A 13.9 mm polished rod slides through the middle of a valve plug, and the joint between them needs a hygienic seal. Zero is the plug's flat face.

The recess behind that face is 20 mm in diameter, with a 1 mm chamfer at its mouth. From 3.5 to 6 mm deep it widens to 22 mm. Its floor is steel outside 18 mm diameter and the end of a plastic guide bush inside that. The bush must stay in.

From rest, the rod moves 3.5 mm further into the plug and 6 mm out of it. The face looks into a leakage chamber that drains to the open air, so pressure stays low, but cleaning fluid sprays in and steam may reach 140 °C. Liquid should find no slot to sit in. The seal has to go in from the face, without screws, and be replaceable in service. We need 1,000 a year plus spares.

EPDM stands hot cleaning fluid and steam, and a compression mould gives the whole shape in one piece.

The heel is 21.8 mm across and 2.5 mm long. It snaps behind the 20 mm mouth, which holds the seal without screws, and it covers the bush's end. From there the body flares from 20.3 to 21.2 mm, so its rim bites 0.6 mm a side into the recess and closes the slot at the face.

The front is a closed slope that rises 1 mm from the rim to the wiping lip, level with the plug's face, so liquid is shed and pressure would tighten both edges. The lip is 13.2 mm free, a bite of 0.35 mm a side on the rod. It ends in a 0.5 mm flat, which moulds more reliably than a feather edge.

Behind the lip the bore is 15 mm, clear of the rod, so only the lip rubs.

CAD program (FreeCAD, mm):

```python
"""Rod seal. Its heel is on z = 0, the recess's floor, and Z rises to the plug's face at z = 6."""

import FreeCAD as App
import Part
from FreeCAD import Vector

FIT = 0.1
EDGE = 0.5
ROD_D = 14
SEAL_GRIP = 0.15
LIP_WALL, LIP_HEEL, LIP_H, LIP_RISE, LIP_BITE = 3, 4, 5, 1, 0.4  # shaft seals, with their lips at the wetted face
RIM_BITE, LIP_CLEAR = 0.6, 0.5  # their rims flare out to seal in the recess, and their bodies stand off the shaft


def turned(*corners):
    """Revolves an outline of (diameter, z) corners about Z."""
    points = [Vector(d / 2, 0, z) for d, z in corners]
    outline = Part.makePolygon(points + points[:1])
    return Part.Face(outline).revolve(Vector(0, 0, 0), Vector(0, 0, 1), 360)


shaft = ROD_D

bore, lip = shaft + 2 * LIP_CLEAR, shaft - 2 * LIP_BITE
heel, neck, rim = shaft + 2 * (LIP_HEEL - FIT), shaft + 2 * (LIP_WALL + SEAL_GRIP), shaft + 2 * (LIP_WALL + RIM_BITE)
seal = turned(
    (bore, 0),
    (heel, 0),
    (heel, LIP_H / 2),
    (neck, LIP_H / 2),
    (rim, LIP_H),
    (lip, LIP_H + LIP_RISE),
    (lip, LIP_H + LIP_RISE - EDGE),
    (bore, LIP_H - LIP_RISE),
)

result = seal
Part.show(result)
```
